A horizontal furnace vessel rests at the front on a hollow saddle with two legs. We need the piece that closes the hollow from below and along the legs' inner faces.

Heights count from the floor, widths from the vessel's centre plane. Two upright plates, 286 mm apart, form the saddle's front and back. Each has the same arch cut out: 570 mm to either side, 265 mm high, with corners of 48 mm radius. The legs end on foot plates 20 mm thick, whose inner edges also lie at 570 mm.

One M20 anchor bolt goes through each foot, 628 mm from the centre plane and midway between the upright plates. A fitter must reach it with a spanner once the saddle is closed.

Allow 46 kN a leg, as if the furnace's 8.7 t and its 0.6 t load all stood here. It is a dry indoor shop. Quantity: 20 a year.

One strip, bent twice, follows the whole arch. Three flat plates would need two more welds across the corners. The strip is 286 mm wide, to fit between the upright plates, and its lower face lies flush with their arch. The 48 mm inside radius is four times the 12 mm thickness, an easy bend for mild steel.

Both ends stand on the feet, 20 mm above the floor. Each leg has a hand hole 140 mm wide and 100 high, centred 100 mm above the floor. The anchor bolt stands about 45 mm behind it, within reach of a hand. The hole's corners are rounded to 30 mm.

The holes leave (286 - 140) × 12 = 1,752 mm² of section. If this plate alone carried a leg's 46 kN, it would see 26 MPa, so S235 is ample. The outline and holes are laser-cut before bending on a heavy brake.

CAD program (build123d, mm):

```python
"""Saddle soffit."""

from functools import cache
from build123d import *

SADDLE_DEPTH = 310
SADDLE_PLATE = 12
SADDLE_X = 865
LEG_X = 570
SADDLE_CLEAR = 265
FOOT_THICK = 20
HAND_HOLE, HAND_HOLE_R, HAND_HOLE_Z = (140, 100), 30, 100  # in the legs' inner faces, for the anchor bolts
HERE = (Pos(),)
CUT = Mode.SUBTRACT
TO_FRONT = Rot(90, 0, 0)
SIDE_VIEW = Plane.YZ.location


def on(frames, places):
    return [frame * place for frame in frames for place in places]


def sketch(points):
    """A closed outline; a third number rounds that corner."""
    with BuildSketch() as outline:
        Polygon(*[p[:2] for p in points], align=None)
        for p in points:
            if len(p) > 2:
                fillet(outline.vertices().sort_by_distance((p[0], p[1], 0))[0], p[2])
    return outline.sketch


def prism(face, z0, z1, at=HERE, mode=Mode.ADD):
    for place in at:
        extrude(place * Pos(0, 0, z0) * face, z1 - z0, dir=place.z_axis.direction, mode=mode)


def plate(points, z0, z1, at=HERE, mode=Mode.ADD):
    prism(sketch(points), z0, z1, at, mode)


def block(x0, x1, y0, y1, z0, z1, at=HERE, mode=Mode.ADD):
    with Locations(*on(at, [Pos(x0, y0, z0)])):
        Box(x1 - x0, y1 - y0, z1 - z0, align=Align.MIN, mode=mode)


def pad(x, y, z0, z1, at=HERE, mode=Mode.ADD, r=0):
    """A centred rectangle, with corner radius r."""
    if r:
        plate([(-x / 2, -y / 2, r), (x / 2, -y / 2, r), (x / 2, y / 2, r), (-x / 2, y / 2, r)], z0, z1, at, mode)
    else:
        block(-x / 2, x / 2, -y / 2, y / 2, z0, z1, at, mode)


def bent(line, t, r):
    """The section of a bent sheet that lies to the left of the line, with inside radius r."""
    ways = [(Vector(*b) - Vector(*a)).normalized() for a, b in zip(line, line[1:])]
    near, far = [], []
    for k, p in enumerate(line):
        a, b = ways[max(k - 1, 0)], ways[min(k, len(ways) - 1)]
        q = Vector(*p) + Vector(-a.Y - b.Y, a.X + b.X) * (t / (1 + a.dot(b)))
        radii = ((), ()) if k in (0, len(line) - 1) else ((r + t,), (r,)) if a.cross(b).Z > 0 else ((r,), (r + t,))
        near.append((*p, *radii[0]))
        far.append((q.X, q.Y, *radii[1]))
    return near + far[::-1]


SADDLE_BEND = 2 * SADDLE_PLATE
BETWEEN_WEBS = (SADDLE_PLATE - SADDLE_DEPTH / 2, SADDLE_DEPTH / 2 - SADDLE_PLATE)


def hand_holes():
    pad(*HAND_HOLE, -SADDLE_X, SADDLE_X, [SIDE_VIEW * Pos(0, HAND_HOLE_Z)], CUT, HAND_HOLE_R)


@cache
def make_saddle_soffit():
    with BuildPart() as part:
        plate(bent([(-LEG_X, FOOT_THICK), (-LEG_X, SADDLE_CLEAR), (LEG_X, SADDLE_CLEAR), (LEG_X, FOOT_THICK)], SADDLE_PLATE, 2 * SADDLE_BEND), *BETWEEN_WEBS, [TO_FRONT])
        hand_holes()
    return part.part


result = make_saddle_soffit()
```
